This gear sits on a gearmotor's shaft and swings a robot's arm through a toothed sector. Make one.

Distances run along the shaft from the motor's face.
- Shaft: 6 mm, with a flat 2.5 mm from its axis that begins at 3 mm.
- The motor is screwed to a plate that reaches from 0 to 3.04 mm, with a 14 mm hole round the shaft; the teeth must stay clear of it.
- Sector: module 1, 20 degrees, 102 teeth, aluminium, from 7.0 to 15.0 mm; centres 59.5 mm apart.
- A ball bearing holds the shaft's end. Its face is at 16.3 mm; only its inner ring, 8.5 mm across, may be touched.
- A guard leaves a bore of 21.8 mm round the gear.
- Torque on this gear: 1.8 N m rated, 5.2 N m at stall, both ways, with frequent reversals.
- Greased, indoors.

Centres of 59.5 mm against 102 teeth leave 17 teeth, a pitch circle of 17 mm. At stall the teeth carry 5.2 / 0.0085 = about 610 N. Over the sector's 7.94 mm, with a form factor of 0.3, that is roughly 255 MPa in bending, so I take 42CrMo4, turned, broached, hobbed and blackened.

The teeth are 11.7 mm wide and run past the sector on both sides, so a small axial error costs no contact. They are thinned by 0.1 mm for backlash.

A set screw would have to pass through the teeth. A D-shaped bore keys the gear on the shaft's flat instead, and retaining compound takes up the play on reversal. The gear is 13.2 mm long and lies between the flat's end and the bearing. An 8 mm collar at that end touches the inner ring alone.

The model, in CadQuery:

```python
"""Pinion. Keyed by its bore's flat, and set with retaining compound; it lies between the end of the shaft's flat (z = 0) and the inner ring of the guard's bearing."""

import math
import cadquery as cq

LEAD_IN = 0.4
SHAFT_PLAY = 0.02
MOTOR_SHAFT = 6
MOTOR_FLAT = 2.5
MODULE = 1
PINION_TEETH = 17
BACKLASH = 0.1


def polar(radius, angle):
    return (radius * math.cos(math.radians(angle)), radius * math.sin(math.radians(angle)))


def lead_in(d, deeper=0.1):
    """The chamfer of a bore's mouth at z = 0, to be cut."""
    return cq.Workplane(obj=cq.Solid.makeCone(d / 2 + LEAD_IN, d / 2 - deeper, LEAD_IN + deeper))


def gear_outline(plane, teeth):
    """Involute teeth of 20 degrees with a tooth on +X."""
    pitch_r = MODULE * teeth / 2
    base, tip, root = pitch_r * math.cos(math.radians(20)), pitch_r + MODULE, pitch_r - 1.25 * MODULE
    roll = lambda r: math.tan(math.acos(min(base / r, 1))) - math.acos(min(base / r, 1))
    half = lambda r: math.degrees((math.pi * MODULE - 2 * BACKLASH) / (4 * pitch_r) + roll(pitch_r) - roll(r))
    low, step = max(base, root), 360 / teeth
    middle = (low + tip) / 2
    gear = plane.moveTo(*polar(root, -half(low)))
    for a in (k * step for k in range(teeth)):
        if low > root:
            gear = gear.lineTo(*polar(low, a - half(low)))
        gear = (
            gear.threePointArc(polar(middle, a - half(middle)), polar(tip, a - half(tip)))
            .threePointArc(polar(tip, a), polar(tip, a + half(tip)))
            .threePointArc(polar(middle, a + half(middle)), polar(low, a + half(low)))
        )
        if low > root:
            gear = gear.lineTo(*polar(root, a + half(low)))
        gear = gear.threePointArc(polar(root, a + step / 2), polar(root, a + step - half(low)))
    return gear.close()


PINION_W, PINION_COLLAR, PINION_LEN, PINION_TEETH_Z = 11.7, 8, 13.2, 1
D_BORE, D_FLAT = MOTOR_SHAFT + 2 * SHAFT_PLAY, MOTOR_FLAT + SHAFT_PLAY  # a broached bore and its flat

flat_half = math.sqrt((D_BORE / 2) ** 2 - D_FLAT**2)
bore = (
    cq.Workplane("XY")
    .moveTo(D_FLAT, flat_half)
    .threePointArc((-D_BORE / 2, 0), (D_FLAT, -flat_half))
    .close()
    .extrude(PINION_LEN)
)

pinion = (
    gear_outline(cq.Workplane("XY").workplane(offset=PINION_TEETH_Z), PINION_TEETH)
    .extrude(PINION_W)
    .union(cq.Workplane("XY").circle(PINION_COLLAR / 2).extrude(PINION_LEN))
    .cut(bore)
    .cut(lead_in(MOTOR_SHAFT - 2 * LEAD_IN + 0.2, 0.4))
)

result = pinion
```
